- Bulkhead between oil case and motor of a portable bender. Datum: case joint face and shaft axis; distances run toward the motor.
- Oil case: 66 mm bore to centre in. Four M6 tie screws on an 80 mm circle, 30° either side of vertical, heads seated at 9 mm.
- Shaft: seal 16 × 28 × 7, fitted from the oil side. Bearing 17 × 35 × 10 starts at 9 mm, held by a 35 mm circlip. Load: 1,508 N of plunger force × 13/89 = 220 N.
- Air bag on the oil side, breathing through the plate: ring-shaped, mean radius 23.5 mm, lips 1.25 mm thick to be squeezed by a fifth under a clamp ring with four M3 threads.
- Motor housing: seats at 22 mm, M5 screws at ±33 mm; inner walls touch a 77.3 mm circle. Fan baffle legs stand at 24 mm.
- Foot: 10 mm plate centred at 17 mm, top 42 mm below the axis, M5 screws at ±8 mm.
- M4 earth screw.
- Outdoors; 3,000 a year.

Most of the working faces are round and share the shaft's axis, so the plate is turned from a 6061-T6 slug from both sides. Its outline, 95 mm across, is then milled, and the plate is drilled and painted. The case joint face, bores, pilot, boss, threads and screw seats are masked: paint would fill the pilot's clearance and the bearing's bore, and would insulate the earth screw's lug from the boss. On the joint face it would lie under the gasket and in the oil, and could flake off into the pump.

A 65.96 mm pilot centres it in the case with 0.04 mm of clearance on the diameter. On the motor side a 77 mm boss does the same for the housing, whose far end carries the shaft's tail.

From pilot to boss the plate is 27 mm deep. That takes the 7 mm seal, a shoulder, the 10 mm bearing and the circlip groove. The shoulder is relieved to 28 mm beside the bearing, so that it touches only the outer ring.

A raised ring, 1 mm high, stops the bag's clamp, so the 1.25 mm lips are always squeezed by 0.25 mm. A 4 mm hole lets the bag breathe.

The tie screw heads are sunk to 9 mm, clear of the fan side. A step in the lower edge seats the foot, and the wall 0.3 mm ahead of it limits how far the foot can rock forward. The earth screw has its own thread in the boss.

The part in FreeCAD (millimetres):

```python
"""Motor plate."""

import math
import FreeCAD as App
import Part
from FreeCAD import Vector


def polar(radius, *angles):
    return [(radius * math.cos(math.radians(a)), radius * math.sin(math.radians(a))) for a in angles]


SQUARE, DIAGONAL = (0, 90, 180, 270), (45, 135, 225, 315)
CENTRE = [(0, 0)]
PITCH = {3: 0.5, 4: 0.7, 5: 0.8, 6: 1, 8: 1.25}
PUMP_D = 66
PILOT_D = PUMP_D - 0.04
CORNER = 33
TIE_SCREWS = polar(40, 60, 120, 240, 300)
CORNERS = [(y * CORNER, z * CORNER) for y in (1, -1) for z in (1, -1)]
PLATE_T = 22
PLATE_W = 95
PLATE_R = 87
PILOT = 3
BOSS_D = 77
BOSS_X = 24
SEAL_D, SEAL_L, SHAFT_HOLE, TIE_SEAT = 28, 7, 22, 9  # the seal goes in from the oil side, after the shaft
BEARING_D, BEARING_X, BEARING_L = 34.98, 9, 10  # N7 for bearing 6003
CIRCLIP_GROOVE = (BEARING_X + BEARING_L, BEARING_X + BEARING_L + 1.6, 37)  # DIN 472
BAG_R = 23.5
LAND_H = 1
LAND_W = 7
BAG_SCREWS, BAG_SEAT, BAG_VENT, BAG_VENT_D = polar(BAG_R, *DIAGONAL), 17, polar(BAG_R, 270), 4
EARTH = (-33.5, 0)
EARTH_THREAD, CORNER_THREAD, FOOT_THREAD = 9, 14, 12
FOOT_X = 17
FOOT_SEAT = 10.6
FOOT_TOP = -42
FOOT_SCREWS = [(FOOT_X, -8), (FOOT_X, 8)]
X, Z = Vector(1, 0, 0), Vector(0, 0, 1)


def across(x, places):
    return [Vector(x, y, z) for y, z in places]


def level(z, places):
    return [Vector(x, y, z) for x, y in places]


def pin(x, d, length):
    return Part.makeCylinder(d / 2, length, Vector(x, 0, 0), X)


def holes(shape, points, d, depth, way=-X):
    """Holes from the points, along way."""
    return shape.cut([Part.makeCylinder(d / 2, depth, p, way) for p in points])


def tapped(shape, points, size, depth, way=-X):
    """Blind threads, drilled two pitches deeper."""
    pitch = PITCH[size]
    shape = holes(shape, points, size, depth, way)
    return holes(shape, points, round(size - pitch, 1), depth + 2 * pitch, way)


def plate_outline():
    """Four bulging sides of radius PLATE_R, with rounded corners."""
    radius = 9
    offset = PLATE_R - PLATE_W / 2
    reach = PLATE_R - radius
    # the corner arc has its centre at (c, c) and touches the sides at (a, b) and (b, a)
    c = (math.sqrt(2 * reach**2 - offset**2) - offset) / 2
    a = (c + offset) * PLATE_R / reach - offset
    b = c * PLATE_R / reach
    m = c + radius / math.sqrt(2)
    side = Part.Arc(Vector(0, a, -b), Vector(0, PLATE_W / 2, 0), Vector(0, a, b)).toShape()
    corner = Part.Arc(Vector(0, a, b), Vector(0, m, m), Vector(0, b, a)).toShape()
    edges = [e.rotated(Vector(0, 0, 0), X, angle) for angle in SQUARE for e in (side, corner)]
    return Part.Face(Part.Wire(edges))


plate = plate_outline().extrude(Vector(PLATE_T, 0, 0))
plate = plate.fuse(pin(0, BOSS_D, BOSS_X)).removeSplitter()
plate = plate.fuse(pin(-PILOT, PILOT_D, PILOT)).removeSplitter()
plate = holes(plate, across(BOSS_X, CENTRE), BEARING_D, BOSS_X - BEARING_X)
plate = holes(plate, across(-PILOT, CENTRE), SEAL_D, SEAL_L, X)
ends = [e for e in plate.Edges
        if e.CenterOfMass.x < -PILOT + 0.01 or e.CenterOfMass.x > BOSS_X - 0.01]
plate = plate.makeChamfer(0.5, ends)
plate = holes(plate, across(BEARING_X, CENTRE), SEAL_D, 2)
plate = holes(plate, across(BEARING_X, CENTRE), SHAFT_HOLE, BEARING_X)

land = pin(-PILOT - LAND_H, 2 * BAG_R + LAND_W, LAND_H)
land = land.cut(pin(-PILOT - LAND_H, 2 * BAG_R - LAND_W, LAND_H))
plate = plate.fuse(land).removeSplitter()
plate = holes(plate, across(BOSS_X, BAG_VENT), BAG_VENT_D, BOSS_X + PILOT + LAND_H)
plate = holes(plate, across(BOSS_X, BAG_SCREWS), 3.4, BOSS_X + PILOT + LAND_H)
plate = holes(plate, across(BOSS_X, BAG_SCREWS), 6, BOSS_X - BAG_SEAT)

start, end, groove_d = CIRCLIP_GROOVE
plate = plate.cut(pin(start, groove_d, end - start))
plate = holes(plate, across(BOSS_X, TIE_SCREWS), 6.6, BOSS_X)
plate = holes(plate, across(BOSS_X, TIE_SCREWS), 11, BOSS_X - TIE_SEAT)
plate = tapped(plate, across(PLATE_T, CORNERS), 5, CORNER_THREAD)
plate = tapped(plate, across(BOSS_X, [EARTH]), 4, EARTH_THREAD)

foot = Part.makeBox(FOOT_SEAT, PLATE_W, 10, Vector(FOOT_X - FOOT_SEAT / 2, -PLATE_W / 2, FOOT_TOP - 10))
plate = plate.cut(foot)
plate = tapped(plate, level(FOOT_TOP, FOOT_SCREWS), 5, FOOT_THREAD, Z)

result = plate
Part.show(result)
```
